- Spreads the force of a regulator's main spring on to a rubber diaphragm, and ends the diaphragm's upward movement.
- Datum: the diaphragm's flat top.
- Spring: 17.2 mm outside, 3 mm wire, ends ground flat, up to 560 N. It must stay central.
- Hub: its Ø8 shoulder is level with the datum. A Ø6 tail rises from it and is rolled over to Ø8 to hold the plate. Its Ø14 flange supports the diaphragm from below.
- The diaphragm has a soft rolling bead between Ø21.4 and Ø29.6 that stands 1 mm proud and mustn't be cut.
- Six fixed ribs, from Ø19.8 outward, lie 4 mm above the datum and must stop the plate after 1 mm of lift.
- It moves 1 mm up and 1.5 mm down in a Ø29.7 chamber that vents moist air.
- 100,000 pieces a year.

A shallow cup does all three jobs: its floor takes the spring, its wall keeps the spring in, and its rim meets the ribs. Stamped from 0.8 mm stainless sheet, it needs no plating in the moist air and is simply blanked and drawn.

The rim is Ø22 and 3 mm high, which leaves the 1 mm of lift under the ribs. Inside, the wall is Ø20.4 and the corner radius is 1.6 mm, twice the sheet. The flat floor therefore ends at Ø17.2, just where the spring does, and the corner centres it.

On the outside the same bend has a 2.4 mm radius. It lifts the plate's edge clear of the diaphragm's bead, so the rubber rolls against a smooth curve. The Ø6.1 hole fits the hub's tail closely and leaves metal on the Ø8 shoulder, so the stake grips metal to metal.

The model, in OpenSCAD:

```openscad
// Spring plate.

$fn = 96;

HUB_D = 6;
PLATE_D = 22;
PLATE_T = 0.8;
PLATE_H = 3;
PLATE_R = 1.6;

inside = PLATE_D - 2 * PLATE_T;
bore = HUB_D + 0.1;
steps = $fn / 4;

// A point of the bend between floor and rim, whose two faces share a centre; a is -90 at the floor, 0 at the rim.
function bend(r, a) = [
    inside / 2 - PLATE_R + r * cos(a),
    PLATE_T + PLATE_R + r * sin(a)
];

rotate_extrude()
    polygon(concat(
        [[bore / 2, 0]],
        [for (i = [0 : steps]) bend(PLATE_R + PLATE_T, -90 + 90 * i / steps)],
        [[PLATE_D / 2, PLATE_H], [inside / 2, PLATE_H]],
        [for (i = [0 : steps]) bend(PLATE_R, -90 * i / steps)],
        [[bore / 2, PLATE_T]]
    ));
```
